A sheet-metal chute that falls at 25° is held above a steel table by one prop at each side wall, and the same prop should serve both. Each wall has two 5.5 mm holes, 95.5 and 78.6 mm above the table and 40 mm apart along the slope, and the table has two M8 threads for each prop, 40 mm apart and centred under those holes to within 1 mm: 42 mm outside the right wall's outer face, and 37 mm inside the left wall's. The chute weighs about 7 kg with its centre of mass some 130 mm downhill of the props, castors knock along it all day, and the shop needs eight props a year.

One angle bracket does this: a foot on the table and an upright against the wall. On the right its outer face meets the wall, and on the left its inner face does. The threads differ by 5 mm between the two sides, so 5 mm sheet lets one shape fit both.

It is laser-cut from S235, folded once with a 5 mm inside radius, and blackened. The foot is 58 mm long with two 9 mm holes. The upright is 76 mm wide and 114 mm high, with its top edge cut at 25° to follow the chute.

The overhang gives 69 N × 130 mm = 9 N m, or 4.5 N m a prop. Over screws 40 mm apart that is 112 N each. M5 threads in the 5 mm sheet carry that, so the chute is screwed on from inside without nuts.

The model, in build123d:

```python
"""Chute prop."""

from build123d import *

PX = (1, 0, 0)
PZ = (0, 0, 1)
CLEAR = {4: 4.5, 5: 5.5, 6: 6.6, 8: 9, 10: 11, 16: 17.5}


def at_z(points, z):
    return [(x, y, z) for x, y in points]


TABLE_Z = 870
CHUTE_AT, CHUTE_SLOPE = (-224, -335, 1048), 25
CHUTE_PROP_Y, CHUTE_PROP_T, CHUTE_PROP_SCREWS, CHUTE_PROP_FEET = -578, 5, [(-238, 20), (-278, 20)], [(42, -20), (42, 20)]
CHUTE = Pos(CHUTE_AT) * Rot(CHUTE_SLOPE, 0, 0)


def spots(points, out):
    return [Location(Plane(p, z_dir=out)) for p in points]


def turned(profile, places=(Location(),), mode=Mode.ADD):
    """A profile of (radius, z) revolved about z, at each place."""
    body = Solid.revolve(Face(Wire.make_polygon([(r, 0, z) for r, z in profile])), 360, Axis.Z)
    with Locations(*places):
        add(body, mode=mode)


def holes(points, out, d, depth, lead=0, far_lead=0):
    """Plain holes in the face that looks toward out."""
    r = d / 2
    mouth = [(r + lead, 0), (r, -lead)] if lead else [(r, 0)]
    end = [(r, far_lead - depth), (r + far_lead, -depth)] if far_lead else [(r, -depth)]
    turned([(0, 0), *mouth, *end, (0, -depth)], spots(points, out), Mode.SUBTRACT)


def outline(points):
    """A sketch through (x, y) or (x, y, corner radius)."""
    with BuildSketch(mode=Mode.PRIVATE) as sketch:
        Polygon(*[p[:2] for p in points], align=None)
        for x, y, r in (p for p in points if len(p) == 3):
            fillet(sketch.vertices().sort_by_distance((x, y, 0))[0], r)
    return sketch.sketch


def prism(points, t, plane=Plane.XY, mode=Mode.ADD):
    extrude(plane * outline(points), t, dir=plane.z_dir, mode=mode)


def angle_bracket(foot, height, width, t, r):
    """The foot runs along +x, the upright stands at x = 0."""
    prism([(0, 0, t + r), (foot, 0), (foot, t), (t, t, r), (t, height), (0, height)], width, Plane.XZ.offset(-width / 2))


CHUTE_PROP_HOLES = [(CHUTE * Pos(0, y, z)).position - Vector(0, CHUTE_PROP_Y, TABLE_Z) for y, z in CHUTE_PROP_SCREWS]

with BuildPart() as prop:
    angle_bracket(58, 114, 76, CHUTE_PROP_T, CHUTE_PROP_T)
    prism([(-38, 80), (35, 114), (-38, 114)], CHUTE_PROP_T, Plane.YZ, Mode.SUBTRACT)
    holes(at_z(CHUTE_PROP_FEET, CHUTE_PROP_T), PZ, CLEAR[8], CHUTE_PROP_T)
    holes([(CHUTE_PROP_T, p.Y, p.Z) for p in CHUTE_PROP_HOLES], PX, 5, CHUTE_PROP_T)

result = prop.part
```
